Background: a radio-controlled test boat has a hatch over each engine room. The starboard one also carries the emergency pull switch.

Dimensions are from the hatch's middle, x aft:
- The coaming is 298 x 200 mm outside and 20 mm wide, with a foam gasket on it.
- M4 thumbscrews enter it at x = –110, –15 and 110, y = ±90, and at x = ±139, y = 0. Spacers 8 mm across stop the gasket at 4 mm.
- A cabin wall passes 6 mm above the spacers over the forward part.
- The switch has an M16 barrel, 15 mm of thread and a 3 mm nut. It stands at x = 91, y = 0.
- Splash-tight; a 100 N hand may rest on it.
- The crew want to check for water and leaks without opening it.
- Two a year.

Seeing into the engine room decides the material: clear acrylic, laser-cut in one pass with all its holes.

The cabin wall leaves 6 mm, so I take 5 mm sheet, which clears it by 1 mm. That is stiff enough to press the gasket evenly between screws up to 125 mm apart. A hand at the middle of the 160 mm opening gives roughly 100 x 160 / 4 / 667 = 6 MPa, which acrylic carries easily.

The outline matches the coaming, 298 x 200 mm, with 24 mm corner radii. Eight 4.5 mm holes give the M4 screws room for the inserts' position errors. The lid bears on the spacers, so tightening a screw clamps it there and doesn't bend it into the foam.

The switch hole is 16.3 mm. Lid and nut together use 8 of the barrel's 15 mm of thread.

The model, in CadQuery:

```python
"""Key lid."""

import cadquery as cq

CLEAR_4 = 4.5
HATCH_W = 200
COAMING_W = 20
LID_T = 5
ENGINE_HATCH = (1640, 1938)  # from x, to x
ENGINE_SCREW_X = (-110, -15, 110)  # along both sides; each end has one more
KEY_X = 1880
SWITCH_D = 16
SIDES = (-1, 1)  # port, starboard


def hatch_plan(ends, width, side_screws):
    """Where a hatch lies, its width, and its screws about its middle."""
    x, y = (ends[1] - ends[0] - COAMING_W) / 2, (width - COAMING_W) / 2
    return ends, width, [*[(at, s * y) for at in side_screws for s in SIDES], (-x, 0), (x, 0)]


def make_engine_lid():
    (x0, x1), width, screws = hatch_plan(ENGINE_HATCH, HATCH_W, ENGINE_SCREW_X)
    return (
        cq.Workplane("XY")
        .box(x1 - x0, width, LID_T, centered=(True, True, False))
        .edges("|Z")
        .fillet(COAMING_W + 4)
        .faces(">Z")
        .workplane(origin=(0, 0, LID_T))
        .pushPoints(screws)
        .hole(CLEAR_4)
    )


lid = (
    make_engine_lid()
    .faces(">Z")
    .workplane(origin=(0, 0, LID_T))
    .pushPoints([(KEY_X - sum(ENGINE_HATCH) / 2, 0)])
    .hole(SWITCH_D + 0.3)
)

result = lid
```
